- Fixes a small servo motor in a robot's forearm and lets its belt be tightened.
- Datum: motor axis at 0, 0 on the motor's face. x points to the driven pulley, 114 mm away. Places in x and y are as seen from behind the motor.
- Motor: 28 mm square, 250 g; pilot 20 mm, 2 mm high; four M2.5 threads, 5 mm deep, on a 30 mm circle at 45°.
- Forearm: flat seat level with the motor's face, three M3 threads at (32, 3), (32, 14) and (76, 14) mm. There is no support round the motor itself.
- Belt: 6 mm wide, its lower edge 9.5 mm above the motor's face; pulley pitch radius 9.55 mm.
- Adjustment: 2 mm along x.
- Motor torque up to 0.22 N m.
- Closed, dry space; 400 needed yearly.

A flat plate does this job, so I cut it by laser from 3 mm S235 and zinc plate it. No bend or milling is needed.

The thickness takes in the motor's 2 mm pilot. M2.5 × 6 screws then reach 3 mm into the motor, and their heads end at 5.5 mm, which is 4 mm below the belt.

The forearm gives support on one side only. The plate therefore reaches from the motor to the far screw as one tapered tongue, with its corners rounded about the screws.

Three slots, 3.4 mm wide and drawn out by 2 mm along x, let plate and motor slide together to tighten the belt. The outer screws are 44 mm apart. With 0.4 mm of play the plate can swing by 0.4 / 44, or about 0.5°, before it is clamped. That shifts the motor's pulley by only about 0.5 mm.

The belt's working pull is only 0.22 / 0.00955 = 23 N.

The model, in build123d:

```python
"""J5 motor plate, seen from behind the motor: the face at z = 3 lies on the motor and the forearm, the face at z = 0 looks to the belt."""

import math
from collections import namedtuple
from build123d import *

CENTRE = [(0, 0)]


def plan(x, y, z):
    return Vector(x, y, z)


def polar(radius, angle, about=(0, 0)):
    return about[0] + radius * math.cos(math.radians(angle)), about[1] + radius * math.sin(math.radians(angle))


def bolt_circle(pcd, number, start=0, about=(0, 0)):
    return [polar(pcd / 2, start + 360 * k / number, about) for k in range(number)]


Motor = namedtuple("Motor", "square length pilot pcd shaft reach key", defaults=[0])
MOTOR_40 = Motor(28, 70, 20, 30, 5, 17)
SMALL_PLATE_T = 3
J5_PLATE = [(76, 14, 6), (32, 14, 6), (-11, 11, 4), (-11, -11, 4), (11, -11, 4)]
J5_PLATE_SCREWS = [(32, 3), (32, 14), (76, 14)]


def tangents(circles):
    """For each circle of an outline, the angles at which the outline reaches and leaves it. A negative radius is a hollow."""
    leave = [math.degrees(math.atan2(b[1] - a[1], b[0] - a[0]) - math.acos((a[2] - b[2]) / math.dist(a[:2], b[:2]))) for a, b in zip(circles, circles[1:] + circles[:1])]
    return [(leave[k - 1], leave[k - 1] + (leave[k] - leave[k - 1]) % 360 - 360 * (circles[k][2] < 0)) for k in range(len(circles))]


def outline(view, circles, level=0, inset=0):
    """Lines and arcs drawn anticlockwise round a list of circles."""
    insets = inset if isinstance(inset, tuple) else [inset] * len(circles)
    circles = [(u, v, r - less) for (u, v, r), less in zip(circles, insets)]
    if len(circles) == 1:
        return Wire.make_circle(circles[0][2], Plane(seat(view, circles[0][:2], level)))
    arcs = [[view(*polar(r, angle, (u, v)), level) for angle in (a, (a + b) / 2, b)] for (u, v, r), (a, b) in zip(circles, tangents(circles))]
    return Wire([edge for arc, after in zip(arcs, arcs[1:] + arcs[:1]) for edge in (Edge.make_three_point_arc(*arc), Edge.make_line(arc[2], after[0]))])


def seat(view, spot, level, way=1, turn=0):
    """A place in a view, with its z across the view and its x turned by an angle in the view."""
    origin = view(*spot, level)
    return Plane(origin, x_dir=view(*polar(1, turn, spot), level) - origin, z_dir=view(*spot, level + way) - origin).location


Sheet = namedtuple("Sheet", "thickness outline holes slots tapped", defaults=[(), ()])
SLOT_PLAY = 2  # for tightening a belt
SMALL_MOTOR_HOLES = [(MOTOR_40.pilot + 0.4, CENTRE), (2.9, bolt_circle(MOTOR_40.pcd, 4, 45))]
J5_MOTOR_PLATE = Sheet(SMALL_PLATE_T, J5_PLATE, SMALL_MOTOR_HOLES, [(3.4, J5_PLATE_SCREWS)])
sheet = J5_MOTOR_PLATE

with BuildPart() as plate:
    with BuildSketch():
        add(Face(outline(plan, sheet.outline)))
        for d, spots in [*sheet.holes, *sheet.tapped]:
            with Locations(*spots):
                Circle(d / 2, mode=Mode.SUBTRACT)
        for d, spots in sheet.slots:
            with Locations(*spots):
                SlotCenterToCenter(SLOT_PLAY, d, mode=Mode.SUBTRACT)
    extrude(amount=sheet.thickness)

result = plate.part
```
